Rear half of the top of a robot's body, behind the neck. Heights z are from the floor, y runs rearward from the side seam, x from the centre line, in mm.

- Outer skin, as z: half width / rear reach: 736: 152/152; 747: 132/141; 756: 106/130; 762: 74/110; 765: 40/50.
- In front it butts on the chest piece at y 0. That has bosses at (±112, z 744) for 2.9 mm tapping screws from behind, and a moulding stub, 6 wide and under 1 proud, at x −74.5.
- Below lies a band whose edge starts at z 734 and falls 3.2° rearward; seam 0.4.
- The neck needs an oval opening, 140 wide and 72 deep from the seam. A collar is cemented round it.
- It comes off rearward with the neck in place.
- Black; 1,500 a year.

A curved skin with hidden screws, 1,500 times a year, is a case for injection moulding in black ABS, with a 3 mm wall. The mould opens rearward, the way the cover comes off.

The neck opening runs out through the front edge, which makes the piece a U that slides back past the neck. Its lower edge stays 0.2 mm above the seam's middle line, half of the 0.4 mm gap.

Two screw wells, 6.4 mm wide at the seat, run forward to the bosses at x ±112. Each ends in a 2.5 mm floor with a 3.4 mm hole, so a 9.5 mm screw bites 7 mm into the boss. A web ties each well to the skin. The top falls away so gently that the wells would break out in a feather edge. Their mouths are squared off, and each runs on as an open groove.

A relief 8 mm wide and 1 mm deep in the front edge, open to the neck, takes the neighbour's moulding stub.

CAD program (CadQuery, mm):

```python
"""Shoulder cover. Past its mouth each well runs out in a long groove, which has a little more draft."""

import math
import cadquery as cq

WALL, SEAM, DRAFT = 3, 0.4, 1.5
CROWN = 0.5  # the top falls away from the side seams, as draft
TORSO = [
    (80, 207, 236, 190, 0.02, 0.03), (110, 207, 236, 190, 0.02, 0.03), (150, 203, 231, 185, 0.02, 0.03), (195, 191, 220, 165, 0.03, 0.04),
    (242, 174, 207, 141, 0.04, 0.04), (290, 159, 195, 127, 0.05, 0.04), (345, 153, 187, 132, 0.05, 0.04), (410, 155, 186, 143, 0.05, 0.05),
    (470, 160, 190, 151, 0.05, 0.05), (540, 164, 193, 159, 0.07, 0.06), (600, 164, 191, 164, 0.14, 0.07), (645, 164, 177, 167, 0.23, 0.09),
    (678, 164, 158, 167, 0.29, 0.11), (702, 168, 140, 165, 0.29, 0.12), (722, 164, 120, 161, 0.25, 0.14), (736, 152, 101, 152, 0.21, 0.16),
    (747, 132, 80, 141, 0.17, 0.18), (756, 106, 60, 130, 0.13, 0.19), (762, 74, 42, 110, 0.09, 0.16), (765, 40, 22, 50, 0.05, 0.1),
]
BAND_TOP, BAND_BOTTOM, BAND_FALL = 734, 705, 3.2
NECK_HOLE = (70, 72)  # half width, reach to the rear
GATE_X, GATE_RELIEF = 74.5, (9, 2)  # under the collar, each piece's seam face is relieved where the other has its gate
COVER_WELLS = ((112, 744, 0, 65, 73),)
WELL_R, WELL_WALL, WELL_FLOOR = 3.2, 1.7, 2.5
PASS_D = 3.4
WEB = 1.6


def faired(rows, step, sized):
    """Rows at even steps along a smooth curve through the given ones; the first `sized` columns are lengths."""
    spans = [math.hypot(b[0] - a[0], max(abs(v - u) for u, v in zip(a[1:sized], b[1:sized]))) for a, b in zip(rows, rows[1:])]
    rates = [[(v - u) / h for u, v in zip(a, b)] for a, b, h in zip(rows, rows[1:], spans)]
    slopes = [rates[0], *([2 * p * q / (p + q) if p * q > 0 else 0 for p, q in zip(a, b)] for a, b in zip(rates, rates[1:])), rates[-1]]
    count, out = round(sum(spans) / step), []
    for i in range(count + 1):
        s, k = i * sum(spans) / count, 0
        while k < len(spans) - 1 and s > spans[k]:
            s, k = s - spans[k], k + 1
        t, h = s / spans[k], spans[k]
        out.append([(1 + 2 * t) * (1 - t) ** 2 * a + t * (1 - t) ** 2 * h * p + t * t * (3 - 2 * t) * b + t * t * (t - 1) * h * q for a, b, p, q in zip(rows[k], rows[k + 1], slopes[k], slopes[k + 1])])
    return [out[0], *([(u + 2 * v + w) / 4 for u, v, w in zip(*three)] for three in zip(out, out[1:], out[2:])), out[-1]]


def oval(angle, full):
    """A point on an oval of radius 1; full = 0 is a circle, 0.35 nearly a square."""
    c, s = math.cos(math.radians(angle)), math.sin(math.radians(angle))
    return c * (1 + full * s * s), s * (1 + full * c * c)


def sunk(net, inset):
    """A net of points moved inward square to its surface. The first and last ring stay flat."""
    out, mid, n = [], len(net) // 2, len(net[0])
    centre = sum(net[mid], cq.Vector()) * (1 / n)
    hand = math.copysign(1, (net[mid][1] - net[mid][0]).cross(net[mid + 1][0] - net[mid][0]).dot(net[mid][0] - centre))
    for i, ring in enumerate(net):
        before, after, normals = net[max(i - 1, 0)], net[min(i + 1, len(net) - 1)], []
        for j in range(n):
            a, b = max(j - 1, 0), min(j + 1, n - 1)
            normals.append((ring[b] - ring[a]).cross(after[j] - before[j]).normalized() * hand)
        if i in (0, len(net) - 1):
            mean = sum(v.z for v in normals) / n
            normals = [cq.Vector(v.x, v.y, mean) for v in normals]
        out.append([p - v * inset for p, v in zip(ring, normals)])
    return out


def ring_wire(points):
    """A smooth wire through the points, shut by a straight line."""
    return cq.Wire.assembleEdges([
        cq.Edge.makeSpline(points, parameters=list(range(len(points)))),
        cq.Edge.makeLine(points[-1], points[0]),
    ])


def torso_point(row, angle):
    """On the rear half of a section, which leans in from the seam by the draft."""
    z, half, _, rear, _, full_rear = row
    c, s = oval(angle, full_rear)
    y = s * rear
    fall = CROWN * (1 - math.exp(-y / 30)) * min(1, max(0, z - BAND_BOTTOM) / 30, max(0, TORSO[-1][0] - z - 0.01))
    return cq.Vector(half * c - math.tan(math.radians(DRAFT)) * y * c**3, y, z - fall)


def torso(inset=0.0):
    """The rear half of the body, set in by inset. It runs a little past the seam."""
    net = [[torso_point(row, angle) for angle in range(-10, 191, 10)] for row in faired(TORSO, 17, 4)]
    return cq.Workplane(obj=cq.Solid.makeLoft([ring_wire(ring) for ring in sunk(net, inset)]))


def facing(x, y, z, turn):
    """A plane that faces the rear, with its x axis turned up and outward."""
    outward = (math.copysign(math.cos(math.radians(turn)), x), 0, math.sin(math.radians(turn)))
    return cq.Plane((x, y, z), outward, (0, 1, 0))


def pin(plane, radius, length, draft=0.0):
    """A round body that stands on a plane, and widens by the draft."""
    if not draft:
        return cq.Workplane(plane).circle(radius).extrude(length)
    cone = cq.Solid.makeCone(radius, radius + length * math.tan(math.radians(draft)), length)
    return cq.Workplane(obj=cone.moved(cq.Location(plane)))


def rib(plane, reach, thick, length, draft):
    """A drafted plate that stands on a plane, and reaches sideways from its origin."""
    grow = length * math.tan(math.radians(draft))
    return (
        cq.Workplane(plane)
        .center(reach / 2, 0)
        .rect(reach, thick)
        .workplane(offset=length)
        .rect(reach + 2 * grow, thick + 2 * grow)
        .loft(ruled=True)
    )


def both(places):
    """Places on the left, and their mirror images on the right."""
    return [(hand * p[0], *p[1:]) for hand in (1, -1) for p in places]


def neck_hole():
    outline = (
        cq.Sketch()
        .push([(0, -3)])
        .ellipse(NECK_HOLE[0], NECK_HOLE[1] + 3)
        .reset()
        .push([(-(GATE_X - 1), 0)])
        .rect(*GATE_RELIEF)
        .reset()
        .clean()
    )
    return cq.Workplane("XY", origin=(0, 0, BAND_TOP)).placeSketch(outline).extrude(60)


def cover_zone():
    """All behind the seam that lies above the band's top edge, less the neck hole."""
    low, fall = BAND_TOP + SEAM / 2, math.tan(math.radians(BAND_FALL))
    return (
        cq.Workplane("YZ")
        .polyline([(0, low), (300, low - 300 * fall), (300, 900), (0, 900)])
        .close()
        .extrude(300, both=True)
        .cut(neck_hole())
    )


def well_tube(x, z, y, turn):
    """It flares a little more with depth, as draft."""
    radius = WELL_R + WELL_WALL
    return (
        cq.Workplane(facing(x, y, z, turn))
        .circle(radius)
        .workplane(offset=70)
        .circle(radius + 0.9)
        .workplane(offset=70)
        .circle(radius + 2.2)
        .loft()
        .union(rib(facing(x, y + 1, z, turn), 26, 1.5 * WEB, 130, 0.6))
    )


def well(x, z, y, turn, mouth):
    """A well for a screw head. Where the skin over it would run out to a feather, its mouth is squared off."""
    width = 2 * (WELL_R + (mouth - y) * math.tan(math.radians(0.6))) + 0.3
    return (
        pin(facing(x, y + WELL_FLOOR, z, turn), WELL_R, 150, 0.6)
        .union(rib(facing(x, mouth, z, turn), 12, width, 80, 0.6))
        .union(pin(facing(x, y - 0.5, z, turn), PASS_D / 2, WELL_FLOOR + 1))
    )


cavity = torso(WALL)
for x, z, y, turn, _ in both(COVER_WELLS):
    cavity = cavity.cut(well_tube(x, z, y, turn))

cover = torso().intersect(cover_zone()).cut(cavity)
for place in both(COVER_WELLS):
    cover = cover.cut(well(*place))
for x, z, y, turn, mouth in both(COVER_WELLS):
    radius = WELL_R + (mouth - y - WELL_FLOOR) * math.tan(math.radians(0.6))
    cover = cover.cut(pin(facing(x, mouth, z, turn), radius, 60, 0.7))

result = cover
```
